Body of a linear slide, bolted to a gantry beam. Datum: centre line x = 0, near end y = 0, underside z = 0.
- End plates at y = 0 and 2140; M4 at x ±60.5, z 41 and x ±43, z 8
- Two rails, 15 wide, at x ±40, feet at z 22.5; M4 every 60 from y 20; parallel within 0.03, the left one located sideways
- Rack 15 × 15 × 2000 from y 22, back at x -32, foot at z 10; M5 at x -26 every 125 from y 84.5; 5 mm pin at y 54
- Pinion 47.6 across, foot at z 10, axis between x 3.3 and 7.3
- Guide blocks run along the rails, 34 wide, centred on them, undersides at z 27
- Carriage passes at z 49.5 over the sides
- Beam: size 6 slot nuts, 110 apart
- Switches: M3 nuts, z 26
- Tray brackets on the right face, x 65: M4 pairs 22 apart, z 17.5, at y 306, 636, 1056, 1386, 1806, 2106
- Peak thrust 1.5 kN; 300 a year

Most of what this part needs is the same along its whole length, and 300 a year is 640 m of it, so I extrude it in 6063-T6. The die gives the slots, the four screw ports and a hollow in each ledge at no machining cost.

The rails need better than an extruded face. Their seats, the rack's seat and the shoulders are milled in one set-up, so they are true to each other. The left rail lies against its shoulder; on the right the shoulder stands 0.5 clear, so that rail can be set parallel.

Rail screws get 7 mm of thread above the hollow, and rack screws 7 mm through the floor. The rack sits on a pad 2 mm above the floor, which keeps the pinion's foot off it. The side walls are 7 thick and end at z = 48, 1.5 under the carriage. A relief 66 wide and 3 deep leaves two feet, so the base doesn't rock on the beam.

CAD program (build123d, mm):

```python
"""Base."""

import math
from build123d import *

UP = (Align.CENTER, Align.CENTER, Align.MIN)
DOWN = (Align.CENTER, Align.CENTER, Align.MAX)
SIDES = (-1, 1)
BASE_L, BASE_W, BASE_H = 2140, 130, 48
WALL = 7
FLOOR_Z = 8
LEDGE_X, LEDGE_Z = 32, 24  # the two ledges that carry the rails
STEP_W, STEP_H = 5, 1  # low step along the right ledge
RELIEF_W, RELIEF_H = 66, 3  # the underside stands on two feet
SIDE_SLOT_Z = 26
SIDE_SLOT = (3.2, 1.5, 5.8, 5)  # T-slot for the ISO 4032 M3 nuts of switches: mouth, lip, chamber, depth
FOOT_SLOT_X = 55
FOOT_SLOT = (6.2, 2, 11, 7)  # T-slot for size 6 profile nuts
SIDE_LINE_Z, SIDE_LINE_R = 7, 0.6  # fine groove along each side
PORTS = [(60.5, 41), (43, 8)]  # screw ports for the end plates, M4
PORT_CORE, PORT_SLIT, PORT_THREAD = 3.3, 2, 12
VOID = [(35.5, 11), (BASE_W / 2 - WALL, 11), (BASE_W / 2 - WALL, 20), (50, 20), (45, 15.5), (35.5, 15.5)]  # hollow in each ledge
DIE_R = 0.4
RAIL_X, RAIL_Z = 40, 22.5
RAIL_W = 15
RAIL_PITCH, RAIL_END = 60, 20
RAIL_FLOAT = 0.5  # the right rail stands clear of its shoulder, and is set parallel to the left one
RAIL_YS = list(range(RAIL_END, BASE_L, RAIL_PITCH))
SHOULDER_X = {-1: RAIL_X + RAIL_W / 2, 1: RAIL_X + RAIL_W / 2 + RAIL_FLOAT}
MODULE = 1.5
RACK_SIZE, RACK_Y, RACK_Z = 15, 22, 10
RACK_L = 2000  # a stock length
RACK_HOLE_X, RACK_HOLE_PITCH = 6, 125
RACK_HOLES = [RACK_HOLE_PITCH * (k + 0.5) for k in range(RACK_L // RACK_HOLE_PITCH)]
DOWEL_D = 5
DOWEL_END = 32
RACK_SCREWS = [(RACK_HOLE_X - LEDGE_X, RACK_Y + y) for y in RACK_HOLES]
RACK_PIN = (RACK_HOLE_X - LEDGE_X, RACK_Y + DOWEL_END)
END_SCREWS = [(s * x, z) for s in SIDES for x, z in PORTS]
TRAY_Y = 96
TRAY_L, TRAY_COUNT = 750, 2  # one tray of 1500 is longer than the brake
TRAY_STARTS = [TRAY_Y + TRAY_L * k for k in range(TRAY_COUNT)]
SHELF_L = 720
SHELF_Y = TRAY_Y + TRAY_L * TRAY_COUNT
ARM_PITCH = 22
ARM_END = 210
ARM_YS = [start + y for start, length in (*[(start, TRAY_L) for start in TRAY_STARTS], (SHELF_Y, SHELF_L)) for y in (ARM_END, length - ARM_END)]
ARM_SCREW_Z = 17.5
ARM_HOLES = [s * ARM_PITCH / 2 for s in SIDES]
ARM_SCREW_YS = [y + dy for y in ARM_YS for dy in ARM_HOLES]


def outline(*points):
    """A face through the points, whichever way round they go."""
    area = sum(a[0] * b[1] - b[0] * a[1] for a, b in zip(points, points[1:] + points[:1]))
    return Face(Wire.make_polygon(points if area > 0 else points[::-1]))


def span(x0, x1, y0, y1):
    return outline((x0, y0), (x1, y0), (x1, y1), (x0, y1))


def base_section(stock=0.0):
    """The channel across its length, with so much stock left on the seats of rails and rack."""
    side, inner, pad = BASE_W / 2, BASE_W / 2 - WALL, RACK_SIZE - 2.5 * MODULE - LEDGE_X
    corner = (stock - LEDGE_X, RACK_Z + stock)
    with BuildSketch() as section:
        add(span(-side, side, 0, BASE_H))
        add(span(-inner, inner, LEDGE_Z, BASE_H), mode=Mode.SUBTRACT)
        add(span(-RELIEF_W / 2, RELIEF_W / 2, 0, RELIEF_H), mode=Mode.SUBTRACT)
        add(outline((stock - LEDGE_X, LEDGE_Z), corner, (pad, RACK_Z + stock), (pad, FLOOR_Z), (LEDGE_X - STEP_W, FLOOR_Z),
                    (LEDGE_X - STEP_W, FLOOR_Z + STEP_H), (LEDGE_X, FLOOR_Z + STEP_H), (LEDGE_X, LEDGE_Z)), mode=Mode.SUBTRACT)
        for s in SIDES:
            mouth, lip, chamber, depth = SIDE_SLOT
            add(span(s * side, s * (side - lip), SIDE_SLOT_Z - mouth / 2, SIDE_SLOT_Z + mouth / 2), mode=Mode.SUBTRACT)
            add(span(s * (side - lip), s * (side - depth), SIDE_SLOT_Z - chamber / 2, SIDE_SLOT_Z + chamber / 2), mode=Mode.SUBTRACT)
            mouth, lip, chamber, depth = FOOT_SLOT
            add(span(s * FOOT_SLOT_X - mouth / 2, s * FOOT_SLOT_X + mouth / 2, 0, lip), mode=Mode.SUBTRACT)
            add(span(s * FOOT_SLOT_X - chamber / 2, s * FOOT_SLOT_X + chamber / 2, lip, depth), mode=Mode.SUBTRACT)
            add(outline(*[(s * x, z) for x, z in VOID]), mode=Mode.SUBTRACT)
        fillet([v for v in section.vertices() if not math.isclose(v.Y, corner[1])], DIE_R)
        add(span(stock - SHOULDER_X[-1], SHOULDER_X[1] - stock, RAIL_Z + stock, LEDGE_Z), mode=Mode.SUBTRACT)
        (wall_x, wall_z), (foot_x, foot_z) = PORTS
        for s in SIDES:
            add(span(s * wall_x, s * inner, wall_z - PORT_SLIT / 2, wall_z + PORT_SLIT / 2), mode=Mode.SUBTRACT)
            add(span(s * foot_x - PORT_SLIT / 2, s * foot_x + PORT_SLIT / 2, foot_z, VOID[0][1]), mode=Mode.SUBTRACT)
        with Locations(*END_SCREWS):
            Circle(PORT_CORE / 2, mode=Mode.SUBTRACT)
        with Locations((-side, SIDE_LINE_Z), (side, SIDE_LINE_Z)):
            Circle(SIDE_LINE_R, mode=Mode.SUBTRACT)
    return section.sketch


with BuildPart() as base:
    extrude(Plane.XZ * base_section(), amount=BASE_L, dir=(0, 1, 0))
    with Locations(*[(s * RAIL_X, y, RAIL_Z) for s in SIDES for y in RAIL_YS]):
        Cylinder(4 / 2, RAIL_Z - VOID[-1][1], align=DOWN, mode=Mode.SUBTRACT)
    with Locations(*RACK_SCREWS):
        Cylinder(5 / 2, RACK_Z, align=UP, mode=Mode.SUBTRACT)
    with Locations(RACK_PIN):
        Cylinder(DOWEL_D / 2, RACK_Z, align=UP, mode=Mode.SUBTRACT)
    with Locations(Plane.YZ.offset(BASE_W / 2)), Locations(*[(y, ARM_SCREW_Z) for y in ARM_SCREW_YS]):
        Cylinder(4 / 2, WALL, align=DOWN, mode=Mode.SUBTRACT)
    with Locations(Plane.XZ, Plane.XZ.offset(PORT_THREAD - BASE_L)), Locations(*END_SCREWS):
        Cylinder(4 / 2, PORT_THREAD, align=DOWN, mode=Mode.SUBTRACT)

result = base.part
```
